A prosthetic finger's knuckle gear needs a cover that also carries the ends of the knuckle axle and two link pins. Taking the 3 mm axle as datum, with x toward the fingertip and z toward the back of the hand, the pins have 1.8 mm shanks and sit at (4.2, 5), one on each side. Each pin may pull or push with 240 N when the fingertip is knocked. The cover fits over a base 14.6 mm wide, whose round top has a 7.3 mm radius about z = 9.5, and which takes an M1.6 countersunk screw on each side at (-8.1, -0.8). A tube 11.6 mm across swings out of it, from 6° above straight to 96° below. The next finger stands 21 mm away. 400 a year.

The cover has to be thin, as fingers are close, and still bear 240 N at each pin. It is laser-cut from 1.2 mm 7075-T6, formed over a round top, drilled and reamed in a jig, then hard anodised.

Outside it is 17 mm wide, which leaves about 4 mm to the next finger. The cheeks run from z = -3.2 to the crown at 18 mm. Front and underside are open, because the tube swings through both.

The pin holes are countersunk to 2.3 mm, so the pins can be peened flush. About 0.95 mm of straight hole remains, which gives 240 / (1.8 × 0.95) = 140 MPa of bearing pressure. The pins pull up to √(4.2² + 5²) = 6.5 mm off the axle, so they also try to turn the cover about it. The M1.6 screws, 8.1 mm from the axle, stop that with up to 240 × 6.5 / 8.1 = 193 N each, which is 193 / 1.27 = 152 MPa of shear in the thread. The 3 mm axle holes then carry up to 240 + 193 = 433 N each back to the axle, at 433 / (3 × 1.2) = 120 MPa. The M1.6 screws sit in 3 mm countersinks. The front edge is raked by 10 degrees, with a 4.5 mm radius at its lower corner.

The part in CadQuery (millimetres):

```python
"""Hood."""

import math
import cadquery as cq

AXLE_D = 3
CHEEK_IN, HOOD_T, HOOD_TOP, HOOD_UNDER = 7.3, 1.2, 18, -3.2
CHEEK_OUT = CHEEK_IN + HOOD_T
HOOD_CENTRE = HOOD_TOP - CHEEK_OUT
HOOD_FRONT, HOOD_RAKE, HOOD_CORNER = 8.2, 10, 4.5
BASE_BACK = -10
HOOD_SCREW_AT = (-8.1, -0.8)
HOOD_SCREW_HEAD = 3
HOOD_SCREW_CLEAR = 1.7
STRUT_AT = (4.2, 5)
PIN_D, PIN_PEENED = 1.8, 2.3


def tan(degrees):
    return math.tan(math.radians(degrees))


def hood_front(z):
    return HOOD_FRONT - z * tan(HOOD_RAKE)


side = (
    cq.Workplane("XZ")
    .polyline([
        (BASE_BACK, HOOD_UNDER),
        (hood_front(HOOD_UNDER), HOOD_UNDER),
        (hood_front(HOOD_TOP + 1), HOOD_TOP + 1),
        (BASE_BACK, HOOD_TOP + 1),
    ])
    .close()
    .extrude(10, both=True)
    .edges(">X")
    .fillet(HOOD_CORNER)
    .cut(cq.Workplane("XZ").circle(AXLE_D / 2).extrude(10, both=True))
)

# The round-topped section of the hood, in y and z.
arch = (
    cq.Workplane("YZ")
    .moveTo(-CHEEK_OUT, HOOD_UNDER)
    .lineTo(-CHEEK_OUT, HOOD_CENTRE)
    .threePointArc((0, HOOD_TOP), (CHEEK_OUT, HOOD_CENTRE))
    .lineTo(CHEEK_OUT, HOOD_UNDER)
    .lineTo(CHEEK_IN, HOOD_UNDER)
    .lineTo(CHEEK_IN, HOOD_CENTRE)
    .threePointArc((0, HOOD_CENTRE + CHEEK_IN), (-CHEEK_IN, HOOD_CENTRE))
    .lineTo(-CHEEK_IN, HOOD_UNDER)
    .close()
    .extrude(12, both=True)
)

part = side.intersect(arch)
for at, head, hole in ((HOOD_SCREW_AT, HOOD_SCREW_HEAD, HOOD_SCREW_CLEAR), (STRUT_AT, PIN_PEENED, PIN_D)):
    x, z = at
    part = (
        part.copyWorkplane(cq.Workplane("XZ", origin=(0, -CHEEK_OUT, 0)))
        .pushPoints([(x, z)])
        .cskHole(hole, head, 90, depth=CHEEK_OUT)
        .copyWorkplane(cq.Workplane("ZX", origin=(0, CHEEK_OUT, 0)))
        .pushPoints([(z, x)])
        .cskHole(hole, head, 90, depth=CHEEK_OUT)
    )

result = part
```
